Eighty of these are needed a year, two for each model aircraft. The part is the hard upper skin of an aileron with a foam core. S runs along the hinge line, V aft from it and heights from the aileron's flat underside, in mm.

- Core: S 1 to 813; trailing edge at V 70.2 inboard and 50.8 outboard, 1.4 thick with both skins on. From there the upper skin's outer face rises forward by 0.233 per mm.
- Hinge axis: V 0, height 7.
- Fixed wing: ends at V -0.75 over its full height.
- Travel: 20° up and 15° down, with 2° to spare.
- Core nose: upright at V 0.75 from height 6 to 8, and bevelled back above and below for the travel.
- Load: 0.3 N m about the hinge, taken out near S 410.
- The surface is painted and used outdoors.

The upper face is a plane, so the skin can be cut flat: 0.4 mm birch aircraft plywood, by laser. On a core 812 mm long it adds the stiffness that carries the air's torque from both ends to the middle, at little weight.

Its rear edge and both ends follow the core. The front edge is set by the travel. When the aileron rises, its upper front corner swings towards the wing. Left at V 0.75 inboard, some 10.6 above the axis, it would reach 0.75 cos 20° - 10.6 sin 20° = -2.9 and strike the wing at -0.75.

So the edge lies on a 22° bevel. The aileron is thicker inboard, and the bevel therefore meets its face further back there: V 4.4 inboard and 2.7 outboard. The blank becomes a long taper, about 67.6 mm deep at one end and 49.4 at the other, measured on the slope. Turned over, it fits the opposite wing.

CAD program (build123d, mm):

```python
"""Aileron upper facing, laid flat. X runs outboard along the trailing edge from its inboard end, Y aft
and Z out of the upper face; the skin's mid-plane lies on Z = 0."""

import math
from collections import namedtuple
from build123d import *

BOND = 0.1  # glue line
HALF_SPAN = 1392.5
ROOT_LE, TIP_LE = 572, 682
ROOT_CHORD, TIP_CHORD = 306, 204
EDGE_T = 1.4  # thickness of every trailing edge
AIRFOIL = ((20, -0.45), (15, -0.4), (10, -0.15), (5, 0.35), (2.5, 0.85), (1, 1.5), (0, 2.9), (1, 4.7), (2.5, 6), (5, 7.5),
           (10, 9.3), (15, 10.4), (20, 11.1), (30, 11.5), (40, 11.2), (50, 10.3), (60, 8.9), (70, 7))
TAIL_SLOPE = AIRFOIL[-1][1] / (100 - AIRFOIL[-1][0])
HINGE_GAP = 1.5
HINGE_LAND = 2
HINGE_Z = 7
END_GAP = 1
AILERON_X, AILERON_Y, AILERON_L, AILERON_SWEEP = 558, 811, 814, 1.7
AILERON_HINGES, AILERON_HORN = (25, 210, 432, 600, 785), 410
FACING = 0.4  # birch aircraft plywood on both faces of every control surface


def tan(degrees):
    return math.tan(math.radians(degrees))


def spot(place, x=0, y=0, z=0):
    return (place * Pos(x, y, z)).position


def chord(x):
    return ROOT_CHORD + (TIP_CHORD - ROOT_CHORD) * abs(x) / HALF_SPAN


def station(x, percent):
    return ROOT_LE + (TIP_LE - ROOT_LE) * abs(x) / HALF_SPAN + chord(x) * percent / 100


AILERON_LINE = Pos(AILERON_X, AILERON_Y, 0) * Rot(0, 0, AILERON_SWEEP)
Surface = namedtuple("Surface", "start end slope axis_z down up hinges horn")


def wing_ends(line, *places):
    corners = [spot(line.inverse(), x, station(x, 100)) for x in (0, HALF_SPAN)]
    return [(s, s, corners[0].Y + (corners[1].Y - corners[0].Y) * (s - corners[0].X) / (corners[1].X - corners[0].X)) for s in places]


AILERON = Surface(*wing_ends(AILERON_LINE, END_GAP, AILERON_L - END_GAP), TAIL_SLOPE, HINGE_Z, 15, 20, AILERON_HINGES, AILERON_HORN)
BEVEL_SPARE = 2  # degrees that a bevel has beyond the travel


def surface_top(surface):
    """The plane of a control surface's sloping face."""
    start, end = (Vector(s, v, EDGE_T) for _, s, v in (surface.start, surface.end))
    along = (end - start).normalized()
    return Plane(start, x_dir=along, z_dir=Vector(-along.Y * surface.slope, along.X * surface.slope, 1))


def surface_outline(surface, front=HINGE_GAP / 2):
    noses = [(s + (edge_s - s) * front / v, front) for s, edge_s, v in (surface.start, surface.end)]
    return [*noses, surface.end[1:], surface.start[1:]]


surface = AILERON

top, lean = surface_top(surface), tan(surface.up + BEVEL_SPARE) if surface.up else 0
bevel = Plane((0, HINGE_GAP / 2 + BOND, surface.axis_z + HINGE_LAND / 2), z_dir=(0, -1, lean))
corners = [Axis((s, v, 0), (0, 0, 1)).intersect(top) for s, v in surface_outline(surface)]
noses = [Axis(edge, nose - edge).intersect(bevel) for nose, edge in zip(corners[:2], corners[:1:-1])]
with BuildPart() as facing:
    with BuildSketch():
        Polygon(*[tuple(top.to_local_coords(point))[:2] for point in noses + corners[2:]], align=None)
    extrude(amount=FACING / 2, both=True)

result = facing.part
```
